We need the outer arm member of a spraying drone, which carries a motor and propeller at its far end. Measure everything from its inner end.

- The inner end is bonded to the floor of a 40.2 mm socket, which holds the first 36 mm. Two level 4 mm pins, one from each side, cross the joint at 18 mm.
- The outer end goes into a 40.1 mm clamp and meets a shoulder at 474 mm. A 4 mm pin hangs down into the bore from the top at 469 mm. It must set the motor upright.
- The rotor axis is at 452 mm. It pulls up with 216 N at full throttle.
- Two 4.5 mm leads and one 3 mm lead run inside, with a loose coil about 33 mm across.

It works outdoors in fertiliser mist, and every gram counts. We build 3,600 a year.

The two sockets fix the outside at 40 mm and the length at 474 mm. That leaves material, wall and end details.

The largest moment is at the socket's mouth: 216 N x 416 mm = 90 N m. A 6061-T6 tube with a 1.2 mm wall has a section modulus of 1,378 mm³, so it bears 65 MPa against a yield of about 276 MPa. It weighs about 187 g; a 2 mm wall would weigh 306 g. The 37.6 mm bore leaves room for the coil of leads.

The 4.1 mm cross hole at 18 mm runs level, so it lies at mid-height, where bending stress is lowest. At the outer end a notch 4.1 mm wide and 8 mm deep is milled in the top wall only. It slides over the clamp's pin and sets the roll angle. The notch is deeper than the pin needs, so the tube's end meets the shoulder first.

The tube is sawn, milled, drilled and then anodised against the mist.

The model, in CadQuery:

```python
"""Outer tube."""

import cadquery as cq

TUBE_D = 40
OUTER_WALL = 1.2
FITTED = 4.1  # cross hole and notch, each for 4 mm pins
HINGE_R = 456
FACE_X = 38
CUP_FLOOR = 4
CUP_PIN_X = 60
OUTER_R, OUTER_L = HINGE_R + FACE_X + CUP_FLOOR, 474
CLOCK_NOTCH = 8


def tube(d, wall, length):
    return cq.Workplane("YZ").circle(d / 2).circle(d / 2 - wall).extrude(length)


cross_hole = (
    cq.Workplane("XZ")
    .center(HINGE_R + CUP_PIN_X - OUTER_R, 0)
    .circle(FITTED / 2)
    .extrude(TUBE_D, both=True)
)
notch = (
    cq.Workplane("XY")
    .center(OUTER_L, 0)
    .slot2D(2 * CLOCK_NOTCH, FITTED)
    .extrude(TUBE_D)
)

result = tube(TUBE_D, OUTER_WALL, OUTER_L).cut(cross_hole).cut(notch)
```
